- One wheel of a six-wheeled outdoor rover turns on this part; 120 a year.
- Datum: inboard face of the inner bearing; sizes run outward along the axis.
- Two bearings, 12 x 24 x 6 mm, at 0 to 6 and 16 to 22. The housing bore inboard of them is 24 mm.
- A rubber lip seal for a 12 mm shaft, at 25 to 32.
- The wheel's hub, 34 to 50: a seat tapering at 20° to the axis from 12 mm, then a 9 mm hexagon hole. An M5 screw with a washer bears on its outer face.
- Drive comes from a 20 mm coupling disc whose outer face is at -4.3, give or take 0.3, with a slot 5 wide and 3 deep. An 8 mm motor shaft passes through the disc and ends at -4.
- Torque: 3.6 N m at peak. Radial load: 90 N, at worst at the tread's inner edge, at -67.
- Grit and water outside the seal.

A rubber lip with grit on it wears a groove in soft steel, and the outer end stands in water. That calls for a stainless steel that hardens: 420, turned, milled, hardened under the seal, then ground and passivated.

The 12 mm journal runs through both bearings and the seal. A 15 mm collar stops it against the inner bearing's inner ring, and a circlip groove at 22 holds the other end. A 20° taper from 12 to 10.2 mm leads bearings and seal on, and centres the hub. Beyond it an 8.94 mm hexagon takes the torque. The axle ends 0.5 mm short of the hub's face, so the M5 screw pulls the hub onto the taper.

Bending is worst at the hexagon's root: 90 N x 103.5 mm / 72 mm³ = 130 MPa.

The inner end is a 4.8 mm tenon for the 5 mm slot. It slides freely, at the price of 1.2° of backlash. A 9 mm recess clears the motor shaft. At peak torque the tenon's sides bear about 18 MPa.

CAD program (build123d, mm):

```python
"""Stub axle. Z points outward; the brief's datum, the inboard face of the inner bearing, lies at z = 80."""

import math
from build123d import *

UP = (Align.CENTER, Align.CENTER, Align.MIN)
TAP_DRILL = {3: 2.5, 4: 3.3, 5: 4.2, 16: 14.5}
HUB_IN = 114
HEX_AF, HEX_PLAY = 9, 0.06
SHAFT_L = 20
SHAFT_CUT = 15
MOTOR_Z = 56
BEARING_ID = 12
BEARING_W = 6
BEARING_Z = 80
SHOULDER_L = 10
SHOULDER_Z = BEARING_Z + BEARING_W
CLIP_Z = SHOULDER_Z + SHOULDER_L + BEARING_W
SHAFT_GROOVE_D = 11.5
SHAFT_GROOVE_W = 1.1
AXLE_OUT, AXLE_HEAD_D, AXLE_HEAD_T, COLLAR_D = 129.5, 19.5, 3, 15
AXLE_THREAD_L, AXLE_DRILL_L = 11, 15
TAPER_ANGLE, TAPER_D = 20, 10.2  # leads the seal's lip and the bearings onto the journal, and seats the hub
TAPER_END = HUB_IN + (BEARING_ID - TAPER_D) / 2 / math.tan(math.radians(TAPER_ANGLE))
LEAD_IN = 0.5
COUPLING_D, COUPLING_HUB_L, COUPLING_DISC_L, COUPLING_BORE, COUPLING_FLOAT = 20, 7, 7.4, 9, 0.3
TENON_W = 5
TENON_H = 3
TENON_PLAY = 0.2  # the axle's tenon still slides in the narrowest slot of a bought disc; 1.2 degrees of backlash at the wheel
COUPLING_Z = MOTOR_Z + SHAFT_L - SHAFT_CUT  # its hub stops at the end of the shaft's flat
AXLE_FACE = COUPLING_Z + COUPLING_HUB_L + COUPLING_DISC_L + 2 * COUPLING_FLOAT
AXLE_IN, AXLE_RECESS = AXLE_FACE - TENON_H, 1.5


def rims(part, *rings):
    """The circular edges about Z that have these (diameter, z)."""
    return [e for e in part.edges().filter_by(GeomType.CIRCLE) if any(abs(2 * e.radius - d) < 0.01 and (e.arc_center - Vector(0, 0, z)).length < 0.01 for d, z in rings)]


def drill_point(diameter):
    return diameter / 2 / math.tan(math.radians(59))


with BuildPart() as axle:
    with Locations((0, 0, AXLE_IN)):
        Cylinder(AXLE_HEAD_D / 2, TENON_H + AXLE_HEAD_T, align=UP)
        Cylinder(COLLAR_D / 2, BEARING_Z - AXLE_IN, align=UP)
        Cylinder(BEARING_ID / 2, HUB_IN - AXLE_IN, align=UP)
        Cylinder(TAPER_D / 2, AXLE_OUT - AXLE_IN, align=UP)
    with Locations((0, 0, HUB_IN)):
        Cone(BEARING_ID / 2, TAPER_D / 2, TAPER_END - HUB_IN, align=UP)
    chamfer(rims(axle, (AXLE_HEAD_D, AXLE_IN)), LEAD_IN)
    chamfer(rims(axle, (TAPER_D, AXLE_OUT)), 2 * LEAD_IN)
    with BuildSketch(Plane.XY.offset(CLIP_Z), Plane.XY.offset(BEARING_Z)):  # circlip groove, and relief for grinding
        Circle(BEARING_ID / 2 + 1)
        Circle(SHAFT_GROOVE_D / 2, mode=Mode.SUBTRACT)
    extrude(amount=SHAFT_GROOVE_W, mode=Mode.SUBTRACT)
    with BuildSketch(Plane.XY.offset(TAPER_END)):  # hexagon for the hub
        Circle(BEARING_ID / 2)
        RegularPolygon((HEX_AF - HEX_PLAY) / 2, 6, major_radius=False, mode=Mode.SUBTRACT)
    extrude(amount=AXLE_OUT - TAPER_END, mode=Mode.SUBTRACT)
    with BuildSketch(Plane.XY.offset(AXLE_IN)):  # tenon for the coupling's disc
        Circle(COUPLING_D / 2)
        Rectangle(TENON_W - TENON_PLAY, COUPLING_D, mode=Mode.SUBTRACT)
    extrude(amount=TENON_H, mode=Mode.SUBTRACT)
    with Locations((0, 0, AXLE_IN)):  # room for the end of the motor's shaft
        Cylinder(COUPLING_BORE / 2, TENON_H + AXLE_RECESS, align=UP, mode=Mode.SUBTRACT)
    with BuildSketch(Plane.XZ):  # M5 for the wheel screw
        core, bottom = TAP_DRILL[5] / 2, AXLE_OUT - AXLE_DRILL_L
        Polygon((0, bottom - drill_point(2 * core)), (core, bottom), (core, AXLE_OUT - AXLE_THREAD_L), (2.5, AXLE_OUT - AXLE_THREAD_L), (2.5, AXLE_OUT), (0, AXLE_OUT), align=None)
    revolve(axis=Axis.Z, mode=Mode.SUBTRACT)

result = axle.part
```
